Oil drips from the upper bearing of a vertical pump spindle, straight above the motor. Design the rotating piece that catches it and throws it outward, so that none falls into the gap between the motor's cage and stator, at 40 to 40.8 mm diameter.

Take the top face of the shaft's 26 mm collar as zero. The shaft above it is 22.04 mm in diameter for 4.5 mm. The bearing's inner ring, 20 to 27 mm in diameter, must rest on your piece at 5 mm, and presses down with 70 N. Its outer ring is 42 mm in diameter. Outside that ring, fixed parts begin at 5 mm height. The motor winding ends 7 mm below zero. The surrounding wall has a bore of 78 mm.

It turns at 24,000 rpm in oil mist and must not creep on the shaft. We build 300 pumps a year, with one piece in each.

Two jobs meet here: a disc to throw oil and a hub to carry the bearing. One turned piece does both.

The disc is 46 mm across and 3 mm thick. It reaches past the 42 mm bearing above and the motor gap below, so oil leaves its rim well outside the gap. It stays 2 mm under the fixed parts. The hub is 26 mm in diameter and 5 mm high in all, which sets the bearing's height and stays inside its 27 mm inner ring.

The bore is 22 mm on a 22.04 mm seat, so the press fit alone holds it. That stretches the thin hub by 0.04 / 22 = 0.18%, or up to about 360 MPa. Soft 304 would yield near 205 MPa and loosen; 17-4PH stays elastic. A 0.5 mm chamfer at the foot of the bore leads it onto the seat.

CAD program (CadQuery, mm):

```python
"""Oil slinger."""

import cadquery as cq

EDGE = 0.5
Z_SLINGER = 235
Z_TOP_BEARING = 240
SLINGER_D = 46
SLINGER_T = 3
SLINGER_HUB = 26
SLINGER_BORE = 22

slinger = (
    cq.Workplane("XY")
    .circle(SLINGER_D / 2)
    .extrude(SLINGER_T)
    .faces(">Z")
    .workplane()
    .circle(SLINGER_HUB / 2)
    .extrude(Z_TOP_BEARING - Z_SLINGER - SLINGER_T)
    .faces(">Z")
    .workplane()
    .hole(SLINGER_BORE)
    .faces("<Z")
    .edges()
    .chamfer(EDGE)
)

result = slinger
```
